Each time an autosampler tray is set down on its 3 mm aluminium deck, a pin has to bring it back to the same place. The pin sits in a 4 mm hole in the deck, above a 10 mm clearance hole in the bracket, and enters a blind pocket in the tray's underside that is 5.5 mm deep and narrows from 6.1 mm at its mouth to 6.0 mm. A peg on the tray, 277 mm away, runs in a slot in the deck, and the two together hold the tray against 1.26 N m from its turret drive; 3,000 pins a year, wiped with 70% ethanol.

The drive puts only 1,260 / 277 = 4.5 N sideways on the pin, so the hole and the pocket set its size, not its strength. It is turned from 303 stainless, which needs no coating against ethanol and does not wear as the tray comes and goes.

The head is 5.8 mm across, which leaves 0.1 mm all round at the pocket's narrow end. It stands 5 mm high, 0.5 mm less than the pocket's depth, so the tray rests on the deck and not on the pin. The top millimetre tapers to 4 mm, so the pin still finds the pocket when the tray is put down 1 mm off.

The shank is 4.06 mm across for a press fit in the 4 mm hole. Its full diameter runs the whole 3 mm of sheet, and a 0.5 mm lead-in projects below. The shoulder under the head stops it at the right height.

The part in OpenSCAD (millimetres):

```openscad
// Alignment pin.

$fn = 96;

// Profile of (radius, height)
alignment_pin = [
    [0, -3.5], [1.7, -3.5], [2.03, -3], [2.03, 0],
    [2.9, 0], [2.9, 4], [2, 5], [0, 5]
];

// Revolves a profile of (radius, height) about Z.
module turned(points) {
    rotate_extrude()
        polygon(points);
}

turned(alignment_pin);
```
